On top of a steriliser cabinet 460 mm square, the deck sheds spilled water outward and gives the hanging pressure vessel a clean surround. From its centre, the vessel is lowered through it with fittings that reach a radius of 191.5 mm; the vessel's flange, 420 mm across, then stands above the deck on four spacers of 9 mm diameter round M6 screws, at a radius of 201.5 mm and at 45° to the sides, with a total weight of 800 N. A silicone sponge seal, 420 mm outside and 386 mm inside, fills the 3 mm gap between flange and deck. A safety valve passes through a grommet for a 30 mm hole at a radius of 235 mm, toward the rear left corner; a frame supports the deck from below, and the cabinet's panels end 3 mm under its top face. To open the lid, the vessel's eight swing bolts are swung outward, and come to rest on the deck's edge. Hot water and ethanol reach it, 2,000 are made a year, and the works pays for no special tools.

Water has to run off outside the panels, so the deck is a shallow lid: a flat top with a skirt 24 mm high on all four sides, which overlaps the panels by 21 mm. At 463 mm outside and 1 mm thick it leaves 0.5 mm of play on each side.

The frame below carries the weight, and under the flange the deck is only squeezed between it and the spacers: 200 N on about 29 mm² is 7 MPa, to which the screws add their own pull. The swing bolts lean on the folded edge with only about 6 N each. So 1 mm of brushed stainless 304 is enough, and stands hot spills bare.

The central hole is 386 mm, which lets the fittings pass with 1.5 mm to spare and still hides under the flange, where a ring 17 mm wide is left for the seal that keeps water out of the cabinet. The four 6.6 mm screw holes keep 5 mm of metal to its edge. With so large an opening, laser cutting suits the blank better than punching round it. Four folds follow, with open corners so that they don't meet.

The part in build123d (millimetres):

```python
"""Deck."""

from math import cos, radians, sin
from build123d import *

WIDTH = 460
SKIN = 1
DECK_W, DECK_SKIRT = WIDTH + 3, 24
DECK_HOLE, RELIEF_HOLE = 386, 30
MOUNT_R = 201.5
RELIEF_PORT = (135, 765)
RELIEF_R = 235


def polar(r, angle, z=0):
    return Vector(r * cos(radians(angle)), r * sin(radians(angle)), z)


def folded(corners, t):
    """The section of a sheet, bent at an inner radius of one thickness; the corners lie on its middle plane."""
    with BuildSketch() as section:
        with BuildLine():
            FilletPolyline(*corners, radius=1.5 * t)
        trace(line_width=t)
    return section.sketch


def tray(side, height, t):
    middle = (side - t) / 2
    with BuildPart() as part:
        for plane in (Plane.XZ, Plane.YZ):
            with BuildSketch(plane):
                add(folded([(-middle, height), (-middle, t / 2), (middle, t / 2), (middle, height)], t))
            extrude(amount=side / 2 - 2.5 * t, both=True)
    return part.part


MOUNTS = [tuple(polar(MOUNT_R, 45 + 90 * k))[:2] for k in range(4)]
DECK_HOLES = [((0, 0), DECK_HOLE), (tuple(polar(RELIEF_R, -RELIEF_PORT[0]))[:2], RELIEF_HOLE)] + [(p, 6.6) for p in MOUNTS]  # deck upside down
blank = tray(DECK_W, DECK_SKIRT, SKIN)

with BuildPart() as part:
    add(blank)
    for at, d in DECK_HOLES:
        with Locations(at):
            Hole(d / 2)

result = part.part
```
